- Middle gear between a small motor and a worm shaft, in the drive that folds a toy's limbs.
- It turns on a fixed steel pin of 1.5 mm, between two bosses whose faces lie at z = 0 and z = 6.0.
- Input: an 11-tooth pinion, module 0.3, 20 degrees, profile shift +0.35, axis 9.15 mm away, from z = -0.5 to 3.0.
- Output: a 60-tooth wheel, module 0.3, shift -0.35, in acetal, axis 10.5 mm away, teeth from z = 3.2 to 4.8. The ratio of this stage must be 6 to 1.
- The motor's sleeve, 4.3 in radius, comes down to z = 3.6.
- Up to 10,000 rpm, for about a second at a time. At most 3 mN m, when the drive's clutch slips.
- Light grease, no seals, 100,000 a year.

The two centre distances settle the teeth: 9.15 mm with 11 teeth leaves 50, and 6 to 1 against 60 leaves 10. Both gears are moulded in one piece of nylon, so nothing can slip between them, and nylon runs well against the acetal wheel.

Ten teeth would be deeply undercut, so they are shifted by +0.35, and the fifty by -0.35. Each pair's shifts cancel and the centres stay standard. The load is small: 3 mN m at 1.5 mm radius is 2 N.

The large gear is 1.6 mm wide, which keeps it inside the pinion's length wherever it floats. Inside 6.1 mm radius its web is thinned to 0.8, to save material and cooling time. The small teeth run the full 5.5 mm, so they also serve as the hub and leave 0.5 mm of end float. The bore is 1.6 mm, free on the pin.

CAD program (CadQuery, mm):

```python
"""Cluster gear."""

import math
import cadquery as cq

FINE_MODULE = 0.3
PINION_SHIFT = 0.35
GEAR_WIDTH = 1.6
CLUSTER_TEETH = (50, 10)
CLUSTER_L = 5.5


def involute(module, teeth, shift=0.0):
    """A spur gear's outline, 20 degrees, with a tooth on +x."""
    pitch, alpha = module * teeth / 2, math.radians(20)
    base, tip, root = pitch * math.cos(alpha), pitch + module * (0.95 + shift), pitch - module * (1.25 - shift)
    roll = lambda r: math.tan(a := math.acos(min(base / r, 1))) - a
    half = lambda r: (math.pi / 2 + 2 * shift * math.tan(alpha) - 0.1) / teeth + roll(pitch) - roll(r)
    spot = lambda r, angle: (r * math.cos(angle), r * math.sin(angle))
    radii = (root, (root + tip) / 2, tip)
    outline = cq.Workplane("XY")
    for k in range(teeth):
        angle = k * 2 * math.pi / teeth
        up = [spot(r, angle - half(r)) for r in radii]
        down = [spot(r, angle + half(r)) for r in radii[::-1]]
        outline = outline.lineTo(*up[0]) if k else outline.moveTo(*up[0])
        outline = outline.threePointArc(up[1], up[2]).lineTo(*down[0]).threePointArc(down[1], down[2])
    return outline.close()


pocket = cq.Workplane("XY", origin=(0, 0, 0.8)).circle(6.1).extrude(1)
pinion = involute(FINE_MODULE, CLUSTER_TEETH[1], PINION_SHIFT).extrude(CLUSTER_L)

result = (
    involute(FINE_MODULE, CLUSTER_TEETH[0], -PINION_SHIFT)
    .extrude(GEAR_WIDTH)
    .cut(pocket)
    .union(pinion)
    .faces(">Z")
    .workplane(origin=(0, 0, 0))
    .hole(2 * 0.8)
)
```
